This is the still part of an optical encoder that rides on a motor shaft. z runs rearward from the shaft's last shoulder; angles are about the axis.

- Two bearings, 12 x 21 x 5, at z 0 to 5 and 7 to 12; the rear one is glued in, the front one spring-loaded with 20 N.
- Hub: neck 14.5, then a 24 flange from z 14. Glass disc: 42 across, underside z 15.5.
- LED: can 4.7 x 6.2 on a 5.4 flange, shining up at radius 17.5, 120°; leads rise 7 further out.
- Board: 61 across, underside z 17.8; M3 at radius 26.5, at 60°, 140° and 290°.
- Leaf coupling: bore 29, rear face z 2.3; M3 to this part at radius 26.4, 90° and 270°. Its other two screws, at 0° and 180°, go into the motor's rear shield and are tightened from the rear.

Room: 63 across. Dry, up to 2000 rpm. 10,000 a year.

Disc, LED and board must keep their distances, so one rigid cup locates them all. Die-cast A380 gives its many small features at once, and only seats, faces and threads are machined.

The cup is 60 mm across at the floor and widens with 2° of draft to 61 at the rim. Its wall is 1.5 mm thick at the rim and its floor 2 mm.

The bearing boss is 26 mm across, bored to 21.02, so the front outer ring can slide under its spring. The rear ring stops on a lip at z 12. The lip's 19 mm bore clears the hub's neck, and the boss ends at z 13.3, 0.7 mm under the hub's flange.

The LED seats at z 8.3, which puts its lens at 14.5, 1 mm below the disc.

Board posts run into the wall for stiffness. Two notches in the wall let a key down to the coupling's far screws.

The model, in FreeCAD:

```python
"""Encoder frame."""

import math
import FreeCAD as App
import Part
from FreeCAD import Vector

STOCK = 0.5  # on machined faces
RIB_DRAFT = 3
ROOT_R = 0.8
FLOAT_FIT = 0.02
PITCH = {3: 0.5, 4: 0.7, 6: 1}
RUN_OUT = 2  # pitches that a blind hole is drilled past its thread
ENCODER_BEARING = (12, 21, 5)
ENCODER_SPACER = (12.2, 14.5, 2)
HUB_NECK = 2
HUB_FLANGE = (24, 1.5)
DISC_T = 1
TRACK_R = 17.5
OPTIC_ANGLE = 120
AIR_GAP, CHIP_H = 0.35, 0.95
FRAME_D, FRAME_WALL, FRAME_FLOOR, FRAME_DRAFT = 60, 1.5, (4, 6), 2
FRAME_BOSS, FRAME_LIP_BORE = (26, 0.5, 13.3), 19  # diameter, from, to
FOOT_D, FOOT_TOP, DRIVER_NOTCH = 6.5, 8.5, 7.4
ENCODER_SCREW_R, ENCODER_SCREW_ANGLES = 26.5, (60, 140, 290)  # uneven, so that the board fits one way
COUPLING_Z = 2
COUPLING_T = 0.3
COUPLING_PAD_AT = (12, 23.5)
LED_FLANGE = 5.4
LED_SEAT = 8.3
LED_REACH = 7
LED_PITCH = 2.54
FRAME_LIP_Z = 2 * ENCODER_BEARING[2] + ENCODER_SPACER[2]
DISC_Z = FRAME_LIP_Z + HUB_NECK + HUB_FLANGE[1]
BOARD_Z = DISC_Z + DISC_T + AIR_GAP + CHIP_H


def tan(degrees):
    return math.tan(math.radians(degrees))


def polar(r, degrees):
    return r * math.cos(math.radians(degrees)), r * math.sin(math.radians(degrees))


def section(points):
    """A half section through (radius, z) points, to revolve about z; a third number rounds that corner."""
    corners = [Vector(point[0], 0, point[1]) for point in points]
    joints = []
    for i, point in enumerate(points):
        corner = corners[i]
        if len(point) > 2:
            radius = point[2]
            before = (corners[i - 1] - corner).normalize()
            after = (corners[(i + 1) % len(corners)] - corner).normalize()
            half = before.getAngle(after) / 2
            inward = (before + after).normalize()
            reach = radius / math.tan(half)
            joints.append((corner + before * reach, corner + inward * (radius / math.sin(half) - radius), corner + after * reach))
        else:
            joints.append((corner,))
    edges = []
    for i, joint in enumerate(joints):
        edges.append(Part.LineSegment(joints[i - 1][-1], joint[0]).toShape())
        if len(joint) > 1:
            edges.append(Part.Arc(*joint).toShape())
    return Part.Face(Part.Wire(edges))


def turned(points):
    return section(points).revolve(Vector(0, 0, 0), Vector(0, 0, 1), 360)


def drafted_cone(diameter, height, draft, base):
    """A round that widens upward from its base."""
    return Part.makeCone(diameter / 2, diameter / 2 + height * tan(draft), height, base)


def drafted_slot(width, length, height, draft):
    """A slot along x, from the origin to its other centre, that widens from z = 0 to its height."""
    wires = []
    for z in (0, height):
        r = width / 2 + abs(z) * tan(draft)
        wires.append(Part.Wire([
            Part.Arc(Vector(0, r, z), Vector(-r, 0, z), Vector(0, -r, z)).toShape(),
            Part.LineSegment(Vector(0, -r, z), Vector(length, -r, z)).toShape(),
            Part.Arc(Vector(length, -r, z), Vector(length + r, 0, z), Vector(length, r, z)).toShape(),
            Part.LineSegment(Vector(length, r, z), Vector(0, r, z)).toShape(),
        ]))
    return Part.makeLoft(wires, True, True)


def placed(shape, r, angle, z):
    """The shape moved out along x and up, then turned about z."""
    return shape.translated(Vector(r, 0, z)).rotated(Vector(0, 0, 0), Vector(0, 0, 1), angle)


def tap(size, depth):
    """A blind thread that runs down from z = 0."""
    core, drilled = (size - PITCH[size]) / 2, depth + RUN_OUT * PITCH[size]
    return turned([(0, 0), (size / 2, 0), (size / 2, -depth), (core, -depth), (core, -drilled), (0, -drilled - core * tan(20))])


COUPLING_R = math.hypot(*COUPLING_PAD_AT)
COUPLING_HOLES = [polar(COUPLING_R, 90 * k) for k in range(4)]
ANCHORS, FEET = COUPLING_HOLES[::2], COUPLING_HOLES[1::2]  # on the shield, and on the encoder's frame
ENCODER_THREAD = (3, 7.5)
ENCODER_SEAT = ENCODER_BEARING[1] + FLOAT_FIT
ENCODER_HOLES = [polar(ENCODER_SCREW_R, angle) for angle in ENCODER_SCREW_ANGLES]
OPTIC_AT = polar(TRACK_R, OPTIC_ANGLE)
FOOT_Z = COUPLING_Z + COUPLING_T
FRAME_BORE = [(ENCODER_SEAT / 2 + 0.3, FRAME_BOSS[1]), (ENCODER_SEAT / 2, FRAME_BOSS[1] + 0.3), (ENCODER_SEAT / 2, FRAME_LIP_Z),
              (FRAME_LIP_BORE / 2, FRAME_LIP_Z), (FRAME_LIP_BORE / 2, FRAME_BOSS[2])]


def frame_notches():
    """They let a key down to the coupling's screws in the shield."""
    notch = drafted_slot(DRIVER_NOTCH, DRIVER_NOTCH, BOARD_Z + STOCK - FRAME_FLOOR[0], RIB_DRAFT)
    return [placed(notch, COUPLING_R, 360 / len(ANCHORS) * k, FRAME_FLOOR[0]) for k in range(len(ANCHORS))]


def frame_cup():
    """All that lies within the outside of the frame's wall, as cast."""
    return drafted_cone(FRAME_D, BOARD_Z + STOCK - FRAME_FLOOR[0], FRAME_DRAFT, Vector(0, 0, FRAME_FLOOR[0]))


def frame_casting():
    """A cup round the disc: it holds the bearings, the LED below the disc and the board above it."""
    (under, floor), (boss, low, high), top = FRAME_FLOOR, FRAME_BOSS, BOARD_Z + STOCK
    inner = FRAME_D / 2 + (top - under) * tan(FRAME_DRAFT) - FRAME_WALL
    room = turned([(0, top), (inner, top), (inner - (top - floor) * tan(RIB_DRAFT), floor, ROOT_R),
                   (boss / 2 + 0.4, floor, ROOT_R), (boss / 2, high), (0, high)])
    # Posts of the board and bosses over the feet, run into the wall
    for r, angles, z in ((ENCODER_SCREW_R, ENCODER_SCREW_ANGLES, top), (COUPLING_R, (90, 270), FOOT_TOP)):
        post = drafted_slot(FOOT_D, FOOT_D, under - z, FRAME_DRAFT)
        for angle in angles:
            room = room.cut(placed(post, r, angle, z))
    # Socket of the LED, run into the boss, and open toward the rim for its leads
    root = boss / 2 - 1.5
    socket = drafted_slot(LED_FLANGE + 2 * FRAME_WALL, TRACK_R - root, under - LED_SEAT - FRAME_WALL, RIB_DRAFT)
    room = room.cut(placed(socket, root, OPTIC_ANGLE, LED_SEAT + FRAME_WALL))
    room = room.fuse(drafted_cone(LED_FLANGE + 0.1, 2 * FRAME_WALL, RIB_DRAFT, Vector(*OPTIC_AT, LED_SEAT)))
    outlines = []
    for z in (0, floor):
        x, y = LED_REACH / 2 + z * tan(RIB_DRAFT), (LED_PITCH + 1.2) / 2 + z * tan(RIB_DRAFT)
        outlines.append(Part.makePolygon([Vector(2.5 - x, -y, z), Vector(2.5 + x, -y, z), Vector(2.5 + x, y, z),
                                          Vector(2.5 - x, y, z), Vector(2.5 - x, -y, z)]))
    leads = Part.makeLoft(outlines, True, True)
    room = room.fuse(placed(leads, TRACK_R, OPTIC_ANGLE, floor)).removeSplitter()

    frame = frame_cup().cut(room)
    for notch in frame_notches():
        frame = frame.cut(notch)
    frame = frame.fuse(drafted_cone(boss, under - low, RIB_DRAFT, Vector(0, 0, low)))
    for at in FEET:
        frame = frame.fuse(drafted_cone(FOOT_D, under + STOCK - FOOT_Z, RIB_DRAFT, Vector(*at, FOOT_Z - STOCK)))
    return frame.removeSplitter().cut(frame_core())


def frame_core():
    """The bearings' bore, as cast."""
    (_, low, high), bore, lip = FRAME_BOSS, ENCODER_BEARING[1] / 2 - STOCK + 0.2, FRAME_LIP_BORE / 2 - STOCK + 0.1
    return turned([(0, low), (bore, low), (bore - 0.55, FRAME_LIP_Z - STOCK), (lip, FRAME_LIP_Z - STOCK), (lip - 0.1, high), (0, high)])


frame = frame_casting()
# Turned: the bearings' seat and the feet from one side, the rim from the other
frame = frame.cut(turned([(0, 0), (FRAME_D, 0), (FRAME_D, FOOT_Z), (COUPLING_R - FOOT_D, FOOT_Z), (COUPLING_R - FOOT_D, FRAME_BOSS[1]),
                          *FRAME_BORE, (0, FRAME_BOSS[2])]))
frame = frame.cut(Part.makeCylinder(FRAME_D, 2 * STOCK, Vector(0, 0, BOARD_Z)))
for at in ENCODER_HOLES:
    frame = frame.cut(tap(*ENCODER_THREAD).translated(Vector(*at, BOARD_Z)))
for at in FEET:
    frame = frame.cut(Part.makeCylinder(ENCODER_THREAD[0] / 2, FOOT_TOP, Vector(*at, 0)))

result = frame.removeSplitter()
Part.show(result)
```
